The sensor at the rear of a motor needs a removable housing. Datum: the housing's mouth, z rearward; x right and y up, seen from behind.

- Motor outline at the mouth: a cross 60 over all, arms 39.5 wide, inner corners R5. A gasket lies under the rim.
- Four M3 screws at (25.5, -15.25) and each quarter turn, into threaded ears, 6 wide and rounded about the screws, with faces at z = 2.7. Metal must land there to limit the gasket's squeeze.
- Contents: within a 51 circle, wires at +y out to y = 26.3, up to z = 24.6; a drum of 53, up to z = 2.7; four bolt heads of 5.5 at (25.5, 15.25) and each quarter turn, up to z = 2.2.
- A 6 mm lead leaves at +y, z = 5.2, through a rubber bush. Its waist, for a wall up to 1.5, is 10.0 wide at the lead and 10.5 at the mouth. A 14 x 10 plate on the lead bears on the inside; pull 60 N.
- Length up to 45.
- IP42, 85 °C.
- Tools open straight, without side cores.
- 20,000 a year.

The lead's exit would normally need a side core. Here it is a U-shaped notch, about 9.5 wide at the lead and 10 at the open mouth, so the die pulls straight and the cover slides over the bush. The notch squeezes the bush's waist, and the lead's plate overlaps the wall by at least 2 each side.

A380 casts at a 1.3 wall. The inside has 1.7° of draft and the outside 0.9°, so the wall thickens toward the 2 mm end.

Four columns carry the screws' force straight to the ears at z = 2.7, and the thin rim only presses the gasket. Their 3.4 holes are cored from both ends and widen by 1.5°, so they need no drilling.

The cover is 33.2 long. Screw heads sit in corner notches 5 deep, which lets standard M3 x 30 screws reach 4.5 into the ears.

The part in FreeCAD (millimetres):

```python
"""Encoder cover. Thin die-cast cup with its mouth at z = 0."""

import math
import FreeCAD as App
import Part
from FreeCAD import Vector

SIZE = 60
LOBE_W = 39.5
LOBE_R = 2
RELIEF_R = 5
BRACKET_AT = 59
GASKET_AT = 62.5
BODY_L = 96.5
BOLT_X, BOLT_Y = 25.5, 15.25  # one corner of each lobe holds a tie bolt, the other a cover screw
BOLT_HOLE = 3.4
CORE_DRAFT = 3
DRUM_H = 7
BASE_AT = BRACKET_AT + DRUM_H
GASKET_GAP = 0.8
COVER_AT = GASKET_AT + GASKET_GAP
COVER_L = BODY_L - COVER_AT
COVER_WALL, COVER_END, COVER_DRAFT, COVER_CORE_DRAFT = 1.3, 2, 0.9, 1.7
COVER_NOTCH_R, COVER_NOTCH_DEEP = 3.2, 5
COLUMN_R, COLUMN_FROM, COLUMN_TO, PIN_DRAFT = 2.9, BASE_AT - COVER_AT, COVER_L - COVER_NOTCH_DEEP, 1.5  # round each cover screw
SIGNAL_AT = 68.5
BUSH_NOTCH_W = 9


def polar(radius, angle):
    return radius * math.cos(math.radians(angle)), radius * math.sin(math.radians(angle))


def turned(x, y, angle):
    return polar(math.hypot(x, y), math.degrees(math.atan2(y, x)) + angle)


def lean(height, angle):
    return height * math.tan(math.radians(angle))


COVER_SCREWS = [turned(BOLT_X, -BOLT_Y, 90 * k) for k in range(4)]


def outline(*corners, z=0):
    """A closed level wire through corners (u, v) or (u, v, fillet radius)."""
    points = [Vector(corner[0], corner[1], z) for corner in corners]
    bends = []
    for i, corner in enumerate(corners):
        point = points[i]
        if len(corner) == 2:
            bends.append((point,))
            continue
        radius = corner[2]
        back = (points[i - 1] - point).normalize()
        ahead = (points[(i + 1) % len(points)] - point).normalize()
        half = back.getAngle(ahead) / 2
        reach = radius / math.tan(half)
        middle = point + (back + ahead).normalize() * (radius / math.sin(half) - radius)
        bends.append((point + back * reach, middle, point + ahead * reach))
    edges = []
    for i, bend in enumerate(bends):
        if len(bend) == 3:
            edges.append(Part.Arc(*bend).toShape())
        edges.append(Part.LineSegment(bend[-1], bends[(i + 1) % len(bends)][0]).toShape())
    return Part.Wire(edges)


def body_corners(inset, edge):
    """The twelve corners of the four-lobed section, each with its radius."""
    far, side = SIZE / 2 - inset, LOBE_W / 2 - inset
    return [(*turned(x, y, 90 * k), radius) for k in range(4) for x, y, radius in ((far, -side, edge), (far, side, edge), (side, side, RELIEF_R + inset))]


def body_block(height, draft, inset=0, edge=LOBE_R):
    """The four-lobed section raised from z = 0; its walls lean in by the angle of draft."""
    shift = lean(height, draft)
    low = outline(*body_corners(inset, edge))
    high = outline(*body_corners(inset + shift, edge - shift), z=height)
    return Part.makeLoft([low, high], True, True)


def level_edges(shape, z):
    return [edge for edge in shape.Edges if abs(edge.BoundBox.ZMin - z) < 1e-3 and abs(edge.BoundBox.ZMax - z) < 1e-3]


def corner_blocks(radius, z, draft):
    """Four blocks, each rounded about a cover screw and filling its corner, from z to beyond the cover's end."""
    reach, high = 12, COVER_L + 2 - z
    top = radius + lean(high, draft)
    sections = []
    for r, level in ((radius, z), (top, z + high)):
        left, right = BOLT_X - r, BOLT_X + reach + r
        front, back = -BOLT_Y - reach - r, -BOLT_Y + r
        sections.append(outline((left, front, r), (right, front, r), (right, back, r), (left, back, r), z=level))
    block = Part.makeLoft(sections, True, True)
    return [block.rotated(Vector(0, 0, 0), Vector(0, 0, 1), 90 * k) for k in range(4)]


def cover_room():
    height = COVER_L - COVER_END
    room = body_block(height, COVER_CORE_DRAFT, COVER_WALL, LOBE_R + 0.2)
    room = room.cut(corner_blocks(COVER_NOTCH_R + COVER_END, COLUMN_TO - COVER_END, CORE_DRAFT))
    room = room.makeFillet(0.8, level_edges(room, height))
    room = room.cut(corner_blocks(COLUMN_R, COLUMN_FROM, COVER_CORE_DRAFT))

    # the upright edges where the columns run into the walls, at half their height
    middle = (COLUMN_FROM + COLUMN_TO - COVER_END) / 2
    inset = COVER_WALL + lean(middle, COVER_CORE_DRAFT)
    radius = COLUMN_R + lean(middle - COLUMN_FROM, COVER_CORE_DRAFT)
    meets = [
        Vector(*turned(x, y, 90 * k), middle)
        for k in range(4)
        for x, y in ((SIZE / 2 - inset, radius - BOLT_Y), (BOLT_X - radius, inset - LOBE_W / 2))
    ]
    upright = [
        edge for edge in room.Edges
        if edge.Length > COVER_L / 2 and any(edge.CenterOfMass.distanceToPoint(meet) < 1 for meet in meets)
    ]
    return room.makeFillet(0.8, upright)


def bush_notch():
    """The U that the lead bush slides into, (x, z), open at the cover's mouth."""
    half = BUSH_NOTCH_W / 2
    deep = SIGNAL_AT - COVER_AT + half
    return [(-half - lean(deep, CORE_DRAFT), 0), (half + lean(deep, CORE_DRAFT), 0), (half, deep, half - 0.1), (-half, deep, half - 0.1)]


def cover_skin():
    skin = body_block(COVER_L, COVER_DRAFT)
    skin = skin.makeFillet(0.6, level_edges(skin, COVER_L))
    return skin.cut(corner_blocks(COVER_NOTCH_R, COLUMN_TO, CORE_DRAFT))


def column_holes(end):
    """The screw holes from the middle of the columns to one end; they are cored from both."""
    middle = (COLUMN_FROM + COLUMN_TO) / 2
    length = abs(end - middle)
    radius = BOLT_HOLE / 2
    return [
        Part.makeCone(radius, radius + lean(length, PIN_DRAFT), length, Vector(x, y, middle), Vector(0, 0, end - middle))
        for x, y in COVER_SCREWS
    ]


cover = cover_skin().cut(cover_room())
cover = cover.cut(column_holes(COLUMN_FROM)).cut(column_holes(COLUMN_TO))

notch = Part.Face(outline(*bush_notch()))
notch.rotate(Vector(0, 0, 0), Vector(1, 0, 0), 90)
notch.translate(Vector(0, SIZE / 2, 0))
cover = cover.cut(notch.extrude(Vector(0, -3, 0)))

result = cover
Part.show(result)
```
